Three metal probes hang side by side and tell a ladling machine when they touch molten aluminium: the melt closes a small current between them. This part is the end that gets wet.

What it has to do and fit:
- It sits on the end of a straight stainless rod, 8 mm in diameter, and must pass current to it for good.
- The three rods are 18 mm apart, centre to centre. At work the middle one is set 25 mm higher than the outer two. Metal or dross left hanging must not bridge two tips.
- It dips up to 40 mm into melt at about 700 °C, many times an hour. The joint to the rod must stay above the surface.
- Forces are slight: its own weight and a brush against dross.

Each machine has three, so 180 are needed a year, plus spares.

Two needs pull against each other: metal to lose, since melt slowly eats steel, and a wide gap to the neighbour. A body of 12 mm leaves 6 mm between tips. Over its last 30 mm it tapers to 7 mm, which widens the gap at the very end, where drops hang. The middle tip ends beside the outer ones where they are still 11.2 mm thick, so its end has 18 - 3.5 - 5.6 = 8.9 mm to each side. The outer ends hang below it, 29 mm from each other.

It is turned from 304 bar, the same kind of steel as the rod, so the two can be welded. A weld keeps its contact when hot, while a thread would oxidise and work loose.

The tip is 65 mm long. Dipped 40 mm, it keeps the weld at its upper rim 25 mm above the surface. A socket of 8.1 mm, 15 mm deep, holds the rod straight for welding and leaves a wall of nearly 2 mm.

Stainless steel doesn't last for ever in aluminium. The tip is a wearing part, and its life in the melt has to be tested.

The model, in build123d:

```python
"""Probe tip."""

import math
from collections import namedtuple
from functools import cache
from build123d import *

LEAD = 0.6  # lead-in chamfer of bores, spigots and shaft ends
PITCH = {3: 0.5, 4: 0.7, 5: 0.8, 6: 1, 8: 1.25, 10: 1.5, 12: 1.75, 16: 2, 20: 2.5}
TAP_DRILL = {3: 2.5, 4: 3.3, 5: 4.2, 6: 5, 8: 6.8, 10: 8.5, 12: 10.2, 16: 14, 20: 17.5}
FINE_PITCH = {8: 1, 12: 1.5}  # of fine threads, by diameter
DRILL_POINT = 140
Seat = namedtuple("Seat", "at d depth core lift lead", defaults=(0, 0, 0, 0))  # a round face or bore; core: the hole that is there already
Pocket = namedtuple("Pocket", "at w h r depth lift rim", defaults=(0, 0, 0))  # a flat or recess with round corners; rim: only so wide a band holds metal
Bevel = namedtuple("Bevel", "at w h r")  # a chamfer like a lead-in, round the rim of a machined flange or pad
Holes = namedtuple("Holes", "at points d depth kind sink lift port", defaults=("drill", None, 0, 0))  # kind: drill, blind, tap, tap through or ream; port: a fine thread, drilled on through so much wall


def face(normal, x=0.0, y=0.0, z=0.0):
    way = {"+X": (1, 0, 0), "-X": (-1, 0, 0), "+Y": (0, 1, 0), "-Y": (0, -1, 0), "+Z": (0, 0, 1), "-Z": (0, 0, -1)}[normal]
    return Plane((x, y, z), (0, 1, 0) if "X" in normal else (1, 0, 0), way)


def thread_pitch(holes):
    return (FINE_PITCH if holes.port else PITCH).get(holes.d, 0)


def tap_drill(holes):
    return holes.d - FINE_PITCH[holes.d] if holes.port else TAP_DRILL[holes.d]


def drilled_depth(holes):
    """A blind thread is drilled three pitches deeper; a through hole's drill breaks clear."""
    return max(holes.depth + {"tap": 3 * thread_pitch(holes), "tap through": 0.5, "ream": 1}.get(holes.kind, 0), holes.port + 0.5)


def spun(profile):
    """A solid about Z from a closed (radius, z) profile."""
    return Solid.revolve(Face(Wire.make_polygon([(r, 0, z) for r, z in profile])), 360, Axis.Z)


def oblong(w, h, r):
    """A rectangle with round corners; a slot or a circle if they meet."""
    with BuildSketch() as sketch:
        if w == h == 2 * r:
            Circle(r)
        elif 2 * r >= min(w, h):
            SlotOverall(max(w, h), min(w, h), rotation=90 * (h > w))
        else:
            RectangleRounded(w, h, r)
    return sketch.face()


def cutters(cuts):
    """What the tools take away, as solids."""
    solids = []
    for cut in cuts:
        if isinstance(cut, Seat):
            r, c = cut.d / 2, cut.lead
            mouth = [(r, -c), (r + c, 0), (r + c, cut.lift + 0.01)] if c else [(r, cut.lift + 0.01)]
            solids.append(cut.at.location * spun([(0, -cut.depth), (r, -cut.depth), *mouth, (0, cut.lift + 0.01)]))
        elif isinstance(cut, Pocket):
            solids.append(cut.at.location * Pos(0, 0, -cut.depth) * Solid.extrude(oblong(cut.w, cut.h, cut.r), (0, 0, cut.depth + cut.lift + 0.01)))
        elif isinstance(cut, Bevel):
            rim = lambda grow, z: Pos(0, 0, z) * oblong(cut.w + 2 * grow, cut.h + 2 * grow, cut.r + grow)
            solids.append(cut.at.location * (Solid.extrude(rim(0.8, -LEAD - 1), (0, 0, LEAD + 1.5)) - Solid.extrude_taper(rim(2, -LEAD - 2), (0, 0, LEAD + 3), 45)))
        else:
            r, top, floor = cut.d / 2, cut.lift + 0.01, -drilled_depth(cut)
            core = tap_drill(cut) / 2 if cut.kind == "tap" else r
            wall = [(core, floor), (core, -cut.depth), (r, -cut.depth)] if cut.kind == "tap" else [(r, floor)]
            mouth = [(r, -cut.sink[1]), (cut.sink[0] / 2, -cut.sink[1]), (cut.sink[0] / 2, top)] if cut.sink else [(r, top)]
            hole = spun([(0, floor - core / math.tan(math.radians(DRILL_POINT / 2))), *wall, *mouth, (0, top)])
            solids += [cut.at.location * Pos(*p) * hole for p in cut.points]
    return solids


Turned = namedtuple("Turned", "outside inside", defaults=((),))  # steps of (diameter, from z, to z), rising along Z
PROBE_D = 8
TIP_D = 12
TIP_L = 65
TIP = Turned([(TIP_D, 0, TIP_L)], [(PROBE_D + 0.1, TIP_L - 15, TIP_L)])
TIP_CONE_L, TIP_END_D = 30, 7


@cache
def make_probe_tip():
    with BuildPart() as tip:
        add(spun([(0, 0), (TIP_END_D / 2, 0), (TIP_D / 2, TIP_CONE_L), (TIP_D / 2, TIP_L), (0, TIP_L)]))
        add(cutters([Holes(face("+Z", z=TIP_L), [(0, 0)], TIP.inside[0][0], TIP_L - TIP.inside[0][1])]), mode=Mode.SUBTRACT)
    return tip.part


result = make_probe_tip()
```
